This is the lid of a patrol rover's body, and also the floor that its payload stands on. Datum: centre of the body's top; -x is the front; mm.

- The body is 350 wide, and its top edges lie at x ±120. Side flanges support the lid from y ±159 outward. M3 threads: x ±92, y ±166, and x 112, y 0. The body is welded, so they scatter by 0.5.
- Two payload rails, 20 wide and 245 long, at y ±142: M4 screws from above at x ±82. Together they carry 30 kg.
- A mast: M3 screws from above at x 82, y ±11.5.
- Leads with 10 x 4.2 plugs pass at x -49 and x 52, y 0, through bushes of 11.6 diameter.
- In front is a 190 wide hatch whose upper edge is at x -131. Its cover starts at x -125, 3 below the lid. Rain should not run straight in there.
- It is lifted off for service. 200 a year.

The load is light for a plate. Each rail carries 147 N, 17 mm inside the supporting flange: 147 x 17 / (245 x 3² / 6) = 7 MPa. So weight decides, and 3 mm 5052 aluminium comes to about 0.7 kg where steel would be 2 kg. It is laser-cut flat and powder coated.

The plate is 245 x 350 with 8 mm corners, as long as the rails. At the front a tongue 206 wide stands out 10 mm, to x -132.5. It roofs the hatch's upper edge over its whole width.

Five 4 mm holes take the M3 lid screws, with 0.5 mm of play each way for the body's scatter. Rails and mast get press-in nuts underneath, in 5.4 and 4.2 mm holes, so they can be screwed on from above.

The lead holes are 12 mm. A plug measures 10.8 mm corner to corner and passes before the bush goes in.

CAD program (build123d, mm):

```python
"""Deck."""

from build123d import *

BODY_W = 350
LID_HOLE = 4  # for the M3 lid screws: takes up 0.5 of the welded body's scatter
CLINCH = {3: (4.2, 6.3, 1.5), 4: (5.4, 7.9, 2)}  # hole, body, height
DECK_L, DECK_T, DECK_CORNER = 245, 3, 8
TONGUE_W, TONGUE_L, TONGUE_CORNER = 206, 10, 4
DECK_SCREW_X, DECK_SCREW_Y, DECK_REAR_SCREW_X = 92, 166, 112
SIDE_SCREWS = [(x * DECK_SCREW_X, y * DECK_SCREW_Y) for y in (-1, 1) for x in (-1, 1)]
DECK_SCREWS = [*SIDE_SCREWS, (DECK_REAR_SCREW_X, 0)]
CAMERA_HOLE_X = -49
MAST_HOLE_X = 52
BUSH_HOLE = 12
RAIL_Y = 142
RAIL_SCREW_X = 82
RAIL_SCREWS = [(x * RAIL_SCREW_X, y * RAIL_Y) for y in (-1, 1) for x in (-1, 1)]
MAST_X, MAST_SCREW_Y = 82, 11.5

with BuildPart() as deck:
    with BuildSketch() as plan:
        RectangleRounded(DECK_L, BODY_W, DECK_CORNER)
        with Locations((-DECK_L / 2, 0)):
            Rectangle(2 * TONGUE_L, TONGUE_W)
        fillet([v for v in plan.vertices() if abs(v.Y) < TONGUE_W / 2 + 1], TONGUE_CORNER)
    extrude(amount=DECK_T)
    with Locations(*DECK_SCREWS):
        Hole(LID_HOLE / 2)
    with Locations(*RAIL_SCREWS):
        Hole(CLINCH[4][0] / 2)
    with Locations((MAST_X, -MAST_SCREW_Y), (MAST_X, MAST_SCREW_Y)):
        Hole(CLINCH[3][0] / 2)
    with Locations((CAMERA_HOLE_X, 0), (MAST_HOLE_X, 0)):
        Hole(BUSH_HOLE / 2)

result = deck.part
```
